The crew must be able to move a small spring-loaded slider by hand, from outside its housing. You design the knob for it.

Datum: the slider's front face. There is an M3 thread in the slider, which is acetal, 8.5 mm deep. On that face sits a loose plastic sleeve, 8 mm outside, 3.2 mm bore and 7 mm long, which runs in a slot of the housing; your part must hold it in place. The housing's outer wall ends 5 mm from the datum, and nothing limits the room beyond it.

The slider travels 14 mm sideways to the knob's axis, and the sleeve stops it at both ends of the slot. In flight a servo pushes it the same way, with up to 150 N at stall; the latch is open after 10.5 mm. By hand it is moved on the ground, with no load on the latch; spring and friction then resist with about 15 N, and a wet or gloved finger has to hold the knob at the end of the travel. It hangs outdoors in all weather. 100 a year are needed.

A finger pushes sideways here, so the shank bends. The push acts at the middle of the head, 10.5 mm from the slider: 15 N × 10.5 mm on the M3 thread's core gives about 118 MPa, roughly half of what 303 stainless steel stands. That steel also turns well and does not rust, so the knob needs no coating.

The servo asks more. If it stalls with the sleeve against the slot's end, 135 N are left after spring and friction, and they act in the middle of the wall, about 2.6 mm from the slider: 135 N × 2.6 mm gives about 263 MPa on the same core, above the 240 MPa or so at which 303 yields. The clamped sleeve relieves the shank, but not by an amount to count on. The servo's travel must therefore be set to end at 13 mm, 1 mm short of the stop, before the knob is used.

It is turned from bar in one piece. The shank is 14 mm long: 7 mm pass the sleeve and 7 mm screw into the slider, which leaves 1.5 mm to the end of its thread. The last 8 mm are threaded.

The head is 10 mm across and 7 mm long. It is wider than the sleeve and so clamps it against the slider. Its underside stands 2 mm clear of the housing's wall. Its length gives a wet glove its hold, and 0.5 mm chamfers take the sharp edges off both ends.

CAD program (FreeCAD, mm):

```python
"""Reset knob. z = 0 is the head's underside, 7 mm in front of the slider's face; z points outward."""

import FreeCAD as App
import Part
from FreeCAD import Vector

LEAD_IN = 0.5
KNOB_D = 10
KNOB_L = 7
KNOB_SHANK = 14


def section(points):
    """A closed section, as (radius, height) for a revolve about z."""
    corners = [Vector(r, 0, z) for r, z in points]
    return Part.Face(Part.makePolygon(corners + corners[:1]))


def turned(profile):
    """The section of a solid turned piece, from its (diameter, height) corners."""
    return section([(0, profile[0][1]), *((d / 2, z) for d, z in profile), (0, profile[-1][1])])


KNOB_PROFILE = [(2.2, -KNOB_SHANK), (3, 0.4 - KNOB_SHANK), (3, 0), (KNOB_D - 2 * LEAD_IN, 0), (KNOB_D, LEAD_IN), (KNOB_D, KNOB_L - LEAD_IN), (KNOB_D - 2 * LEAD_IN, KNOB_L)]

knob = turned(KNOB_PROFILE).revolve(Vector(0, 0, 0), Vector(0, 0, 1), 360)

result = knob
Part.show(result)
```
